- Front skin of a low warehouse robot, removed for service. Seen from ahead: x out from the chassis's front wall, y to the right, z from the ground.
- Wall: two tabs, 16 x 3, at y ±70, z 213.5, standing out 7; M5 threads at y ±120, z 203.
- Neighbours: side covers up to x 11, roof plate at z 295, corner bumpers above z 279 beyond y ±115. Bumpers reach x 71; stay behind them. Beyond y ±218 a lip of each hangs down to z 273, its face at x 60 and curving round the corner.
- A laser scanner at x 6, y 230, 80 across, but 102 from z 227 to 263, needs a slot over the whole width, z 176 to 220 at the skin like the side covers' slots. Its display faces the corner at z 235 to 255.
- Two upright cameras, 90 x 25, look out at x 40, y ±62, z 121, crossing inward.
- Casters, 125 x 36, trail 38 behind swivels at x -29, y ±190. On a sill their wheels rise by up to 9.
- Carries lamp boards (holes 56 apart) at y ±155, z 239, and sensor brackets (holes 33 apart) at y ±148, z 162. An LED strip, 10 x 3 and 200 long, lies on the slot's floor and is threaded in from behind.
- 1,500 a year.

So many openings and mountings in one skin call for a moulding. It is 3 mm PC-ABS, tough enough for knocks, and opens along x so that most features form in one pull.

The scanner's view becomes a slot across the cover. Its back lies on the chassis wall and does the fastening: two 17.5 x 4 mm holes hang the cover on the tabs, leaving both hands free for the two M5 screws. Floor and ceiling of the slot lean for release, which leaves z 179 to 218 open at the back. The LED strip comes through a 14 x 7 mm hole there.

Beyond the middle the skin ends at z 128, above the casters' wheels on a level floor; on a sill they rise behind it, to z 134. Between them it runs down to z 29 as a nose, whose two cheeks face roughly the way the cameras look. Each has an 88 x 17 mm window with a bevelled edge. Another window in the corner shows the scanner's display.

Eight bosses, 6 mm across and 9 mm high, take the boards and brackets with tapping screws. Inside corners have a radius of 1.5 mm, half the wall; those at the back of the slot have 1.2 mm.

CAD program (FreeCAD, mm):

```python
"""Front cover. X counts from the robot's middle: the chassis's front wall, x 0 in the brief, is at CORE_X = 333."""

import FreeCAD as App
import Part
from FreeCAD import Vector
from math import cos, radians, sin, tan

HALF_L, HALF_W, CORNER_R = 397, 288, 55
CLEARANCE, BASE_H = 28, 300
POD = 173  # bands, pods and bumpers end this far from each corner
POD_Y = HALF_W - POD
BAND_Z, SLOT_Z0, SLOT_Z1 = 128, 176, 220
SEAM_X, GAP = 345, 0.5
WALL, LIP, BAND_LIP = 3, 14, 5
DRAFT, FLOOR_RISE = tan(radians(1.5)), 3  # the slot's floor rises inward by so many degrees
SHUT_ANGLE = 3  # lean of the faces on which a mould's cavity shuts on its core
INSIDE_R = WALL / 2
SLOT_R = 1.2
BROW_X = (393, 375)  # the sloping end panel, at the slot and at the top
KEEL_SLOPE = 0.54  # the wings narrow by this for each mm down
NOSE_TIP, NOSE_BROW, NOSE_CHIN_X, NOSE_TOP_X = (395, 66, 61), (379, 86, 160), 376, 368
NOSE_BACK_X = 352
SCOOP_X, SCOOP_Z, SCOOP_TOP_X = 372, 87, 355
CAMERA_AT, CAMERA_YAW, CAMERA_PITCH, CAMERA_LEAN = (373.5, 62, 121), 37, 14, 0.2
CAMERA_WINDOW = (88, 17)
CAMERA_BEVEL = 1.5
NICK_U, NICK = 76, (22, 3)  # in the lower edge of each upper pod
SCANNER_WINDOW_Y, SCANNER_WINDOW_Z = (257, 282), (227, 269)
WINDOW_LAND_X, WINDOW_LAND = 368, 2  # a land blunts the window's edge where it runs out of the round corner
LAMP_U, LAMP_Z, LAMP_SIZE, LAMP_R = 133, 239, (42, 20), 7  # U counts from the corner
LAMP_SCREWS = 56
PROX_U = 140
PROX_Z = 162
PROX_SCREWS = 33
BOSS_D = 6
BOSS_H = 9
BOSS_HOLE = 2.3
COVER_SCREW_Z = 203
END_SCREW_Y = (-120, 120)
PEG_SLOT = (17.5, 4)
STRIP_SLOT = (14, 7)
END_LIGHT = (200, 16)
BUMPER_Z = 279
PLATE_T = 5
PLATE_Z = BASE_H - PLATE_T
T = 3
CORE_X, CORE_Y, CORE_CUT = HALF_L - 64, HALF_W - 64, 77  # outer faces of the core, and the cut across its corners
SHELF_Z = 212
SHELF_TAB = (197, 70)
SCANNER_X = 339
SCANNER_Y = 230
SCANNER_HEAD_R = 40
X, Y, Z = Vector(1, 0, 0), Vector(0, 1, 0), Vector(0, 0, 1)
SIDES = (1, -1)
END_FACE = App.Placement(Vector(0, 0, 0), App.Rotation(Vector(1, 1, 1), 120))  # its x, y and z run along Y, Z and X
RISE, SHUT = tan(radians(FLOOR_RISE)), tan(radians(SHUT_ANGLE))


def on_end(shape, u, z, x):
    """A shape drawn in XY, set upright on the end face."""
    return shape.transformed((END_FACE * App.Placement(Vector(u, z, x), App.Rotation())).toMatrix())


def span(x0, x1, y0, y1, r):
    """A rectangle between two x and two y, its corners rounded by r."""
    corners = ((x1 - r, y1 - r, 0), (x0 + r, y1 - r, 90), (x0 + r, y0 + r, 180), (x1 - r, y0 + r, 270))
    arcs = [Part.makeCircle(r, Vector(x, y, 0), Z, a, a + 90) for x, y, a in corners]
    lines = [Part.makeLine(a.Vertexes[-1].Point, b.Vertexes[0].Point) for a, b in zip(arcs, arcs[1:] + arcs[:1])]
    return Part.Wire([edge for pair in zip(arcs, lines) for edge in pair])


def turned(profile):
    """A body of revolution about Z from (diameter, z) points."""
    points = [Vector(d / 2, 0, z) for d, z in profile]
    return Part.Face(Part.makePolygon(points + points[:1])).revolve(Vector(0, 0, 0), Z, 360)


def prism(y0, y1, z0, z1, r, x0, x1, taper):
    """A rounded block along X that narrows from x0 to x1 by taper degrees on each side."""
    d = abs(x1 - x0) * tan(radians(taper))
    start = on_end(span(y0, y1, z0, z1, r), 0, 0, x0)
    end = on_end(span(y0 + d, y1 - d, z0 + d, z1 - d, r - d), 0, 0, x1)
    return Part.makeLoft([start, end], True, True)


def faceted(inset, *facets):
    """A convex body behind its facets (a point and the outward normal of each), all moved in by inset."""
    body = Part.makeBox(1000, 1000, 1000, Vector(-500, -500, -500))
    for point, normal in facets:
        normal = Vector(*normal)
        normal.normalize()
        front = Part.makeBox(3000, 3000, 3000, Vector(-1500, -1500, 0))
        front.Placement = App.Placement(Vector(*point) - normal * inset, App.Rotation(Z, normal))
        body = body.cut(front)
    return body


def both(facet, axis):
    """A facet and its mirror image along axis 0 (x) or 1 (y)."""
    return facet, tuple(tuple(-v if k == axis else v for k, v in enumerate(vector)) for vector in facet)


def plan(inset, z0, z1):
    """The base's outline, from z0 to z1."""
    face = Part.Face(span(inset - HALF_L, HALF_L - inset, inset - HALF_W, HALF_W - inset, CORNER_R - inset))
    face.translate(Vector(0, 0, z0))
    return face.extrude(Vector(0, 0, z1 - z0))


def camera_plane(side):
    """The cheek of the nose through which a camera looks; X runs up the window."""
    look = Vector(cos(radians(CAMERA_YAW)), -side * sin(radians(CAMERA_YAW)), tan(radians(CAMERA_PITCH)))
    up = Vector(-(look.y * side * CAMERA_LEAN + look.z) / look.x, side * CAMERA_LEAN, 1)
    at = Vector(CAMERA_AT[0], side * CAMERA_AT[1], CAMERA_AT[2])
    return App.Placement(at, App.Rotation(up, look.cross(up), look, "ZXY"))


def nick(u, inset):
    """The shallow nick in the lower edge of an upper pod."""
    flanks = both(((NICK[0] / 2, 0, 0), (1, 2, -0.6)), 0)
    body = faceted(-inset, *flanks, ((0, NICK[1], 0), (0, 1, -0.3)), ((0, -1, 0), -Y), ((0, 0, 1), Z))
    return on_end(body, u, SLOT_Z1, HALF_L)


def boss_points(half):
    """Screws of the lamp and proximity boards, on a face that is 2 x half wide."""
    return [(s * (half - u) + e * pitch / 2, z) for u, z, pitch in ((LAMP_U, LAMP_Z, LAMP_SCREWS), (PROX_U, PROX_Z, PROX_SCREWS)) for s in SIDES for e in SIDES]


def fitted_out(cover):
    """What every cover has: lamp windows, board bosses, and holes in the back of the slot."""
    for s in SIDES:
        u, (w, h) = s * (HALF_W - LAMP_U), LAMP_SIZE
        cover = cover.cut(prism(u - w / 2 - 0.3, u + w / 2 + 0.3, LAMP_Z - h / 2 - 0.3, LAMP_Z + h / 2 + 0.3, LAMP_R + 0.3, HALF_L - WALL - 1, HALF_L + 1, 1.5))
    boss = turned([(0, 1), (BOSS_D + 0.3, 1), (BOSS_D, -BOSS_H), (BOSS_HOLE + 0.1, -BOSS_H), (BOSS_HOLE - 0.1, -0.2), (0, -0.2)])
    for u, z in boss_points(HALF_W):
        cover = cover.fuse(on_end(boss, u, z, HALF_L - WALL))
    for u in END_SCREW_Y:
        cover = cover.cut(Part.makeCylinder(6.5 / 2, WALL + 2, Vector(CORE_X - 1, u, COVER_SCREW_Z), X))
    slots = [(END_LIGHT[0] / 2 + 12, SLOT_Z0 + 9, STRIP_SLOT, 2)]
    slots += [(s * SHELF_TAB[1], SHELF_Z + T / 2, PEG_SLOT, 0.8) for s in SIDES]
    for u, z, (w, h), r in slots:
        cover = cover.cut(prism(u - w / 2, u + w / 2, z - h / 2, z + h / 2, r, CORE_X, CORE_X + WALL, 2))
    return cover


def room(form):
    """The room inside a cover, its corners rounded: form lies WALL + INSIDE_R under the skin."""
    return [half.makeOffsetShape(INSIDE_R, 0.0001, inter=True) for half in form.Solids]


def slot_corners(form):
    """The edges at which the slot's back meets its floor and its ceiling."""
    return [e for e in form.Edges if e.Length > 200 and abs(e.CenterOfMass.x - CORE_X - WALL) < 0.01]


def valleys(form):
    """The long hollow creases of a cover's skin."""
    edges = []
    for edge in form.Edges:
        faces = form.ancestorsOfType(edge, Part.Face)
        if edge.Length > 60 and len(faces) == 2:
            middle = edge.valueAt(sum(edge.ParameterRange) / 2)
            a, b = [face.normalAt(*face.Surface.parameter(middle)) for face in faces]
            if a.getAngle(b) > radians(40) and form.isInside(middle + (a - b) * 0.02, 1e-6, False):
                edges.append(edge)
    return edges


def camera_window(side, *sections):
    """A loft along X through the window's outline; each section is shifted and grown by so much."""
    wires = []
    for shift, grow in sections:
        a, r = (CAMERA_WINDOW[0] - CAMERA_WINDOW[1]) / 2, (CAMERA_WINDOW[1] + grow) / 2
        wire = Part.Wire([
            Part.makeCircle(r, Vector(a, 0, 0), Z, -90, 90),
            Part.makeLine(Vector(a, r, 0), Vector(-a, r, 0)),
            Part.makeCircle(r, Vector(-a, 0, 0), Z, 90, 270),
            Part.makeLine(Vector(-a, -r, 0), Vector(a, -r, 0)),
        ])
        place = App.Placement(Vector(shift, 0, 0), App.Rotation()) * camera_plane(side)
        wires.append(wire.transformed(place.toMatrix()))
    return Part.makeLoft(wires, True, True)


def scanner_window(x, taper, land=0):
    """The window from x to the plane of its land, where it is narrowest."""
    (y0, y1), (z0, z1), grow = SCANNER_WINDOW_Y, SCANNER_WINDOW_Z, abs(x - WINDOW_LAND_X) * tan(radians(taper))
    return prism(y0 - grow, y1 - land + grow, z0 - grow, z1 + grow, 4 + grow, x, WINDOW_LAND_X, taper)


def end_form(inset=0):
    """An end cover as a solid, or with inset what lies so far under its skin."""
    floor, ceiling = ((HALF_L, 0, SLOT_Z0), (RISE, 0, 1)), ((HALF_L, 0, SLOT_Z1), (DRAFT, 0, -1))
    sole = ((NOSE_CHIN_X, 0, CLEARANCE + 1), (DRAFT, 0, -1))
    flanks = both(((HALF_L, POD_Y, 0), Y - X), 1)
    keel = both(((HALF_L, POD_Y + 3, BAND_Z), (2 * DRAFT, 1, -KEEL_SLOPE)), 1)

    upper = faceted(inset, ceiling)
    upper = upper.cut(faceted(-inset, *flanks, ((BROW_X[0], 0, SLOT_Z1), (SLOT_Z1 - PLATE_Z, 0, BROW_X[1] - BROW_X[0]))))
    for s in SIDES:
        upper = upper.cut(nick(s * (HALF_W - NICK_U), inset))

    form = faceted(inset, floor, ((HALF_L, 0, BAND_Z), (DRAFT, 0, -1)))
    form = form.fuse(faceted(inset, floor, sole, *keel)).removeSplitter()
    form = form.cut(faceted(-inset, *flanks, ((NOSE_BACK_X, 0, 0), -X)))

    edge = Vector(*NOSE_BROW) - Vector(*NOSE_TIP)
    chin = (NOSE_TIP, (NOSE_TIP[2] - CLEARANCE, 0, NOSE_CHIN_X - NOSE_TIP[0]))
    brow = (NOSE_BROW, (SLOT_Z0 - NOSE_BROW[2], 0, NOSE_BROW[0] - NOSE_TOP_X))
    nose = faceted(inset, floor, sole, chin, brow, *keel, (NOSE_TIP, Y.cross(edge)), *both((NOSE_TIP, edge.cross(X - Y)), 1))
    form = form.fuse(nose).removeSplitter()
    back = ((SCOOP_X, 0, SCOOP_Z), (SCOOP_Z - SLOT_Z0, 0, SCOOP_TOP_X - SCOOP_X))
    sill = ((SCOOP_X, 0, SCOOP_Z), (NOSE_TIP[2] + 2 - SCOOP_Z, 0, SCOOP_X - NOSE_TIP[0]))
    look = camera_plane(1).Rotation.multVec(Z)
    form = form.cut(faceted(-inset, back, sill, *both((CAMERA_AT, -look), 1)))

    form = form.fuse(upper).removeSplitter()
    form = form.common(plan(inset, 0, BASE_H + 10))
    form = form.common(faceted(-inset, ((CORE_X, 0, 0), -X), ((HALF_L, 0, PLATE_Z), (SHUT, 0, 1))))
    if not inset:
        halves = [half.makeFillet(INSIDE_R, valleys(half)) for half in form.Solids]
        slot_back = Part.makeBox(WALL, 2 * (CORE_Y - CORE_CUT), SLOT_Z1 - SLOT_Z0 - 2, Vector(CORE_X, CORE_CUT - CORE_Y, SLOT_Z0 + 2))
        form = slot_back.multiFuse(halves).removeSplitter()
        form = form.makeFillet(SLOT_R, slot_corners(form))
        form = form.cut(scanner_window(HALF_L, SHUT_ANGLE))
        for s in SIDES:
            form = form.cut(camera_window(s, (0.5, 2 * CAMERA_BEVEL + 1.5), (-CAMERA_BEVEL, 0.5)))
    return form


def behind_end_cover():
    """All that lies behind an end cover's free edges; its mould parts along these faces."""
    back = [faceted(0, ((NOSE_CHIN_X - 10, 0, 0), X), ((NOSE_CHIN_X - 10, 0, 58), (1, 0, 1)))]
    for s in SIDES:
        behind_wing = faceted(0, ((HALF_L - LIP, s * (POD_Y + 6), 0), (1, -s, 0)))
        back.append(plan(BAND_LIP, -BAND_Z, BAND_Z + 10).common(behind_wing))  # room for a reversed caster on a sill
        back.append(faceted(0, ((SEAM_X + GAP, 0, 0), X), ((CORE_X, s * (CORE_Y - CORE_CUT + 1), 0), (1, -s, 0))))
    head = Part.makeCylinder(SCANNER_HEAD_R + 4, 10, Vector(SCANNER_X, SCANNER_Y, SLOT_Z1 - 5))
    back.append(head.common(faceted(0, ((HALF_L, 0, SLOT_Z1), (SHUT, 0, -1)))))
    return back


def end_cover():
    shell = end_form()
    for body in room(end_form(WALL + INSIDE_R)) + behind_end_cover():
        shell = shell.cut(body)
    shell = shell.cut(faceted(0, ((HALF_L, 0, PLATE_Z - GAP), (0.01, 0, -1))))
    for s in SIDES:
        shell = shell.cut(faceted(0, ((HALF_L - LIP, s * (POD_Y - 1), 0), (-DRAFT, -s, 0)), ((HALF_L, 0, BUMPER_Z - 2 * GAP), (-0.01, 0, -1))))
    shell = shell.cut(scanner_window(SEAM_X, 1, WINDOW_LAND))
    return fitted_out(shell.removeSplitter())


cover = end_cover()
for s in SIDES:
    cover = cover.cut(camera_window(s, (0.5, 0), (-4.5, 0.4)))

result = cover
Part.show(result)
```
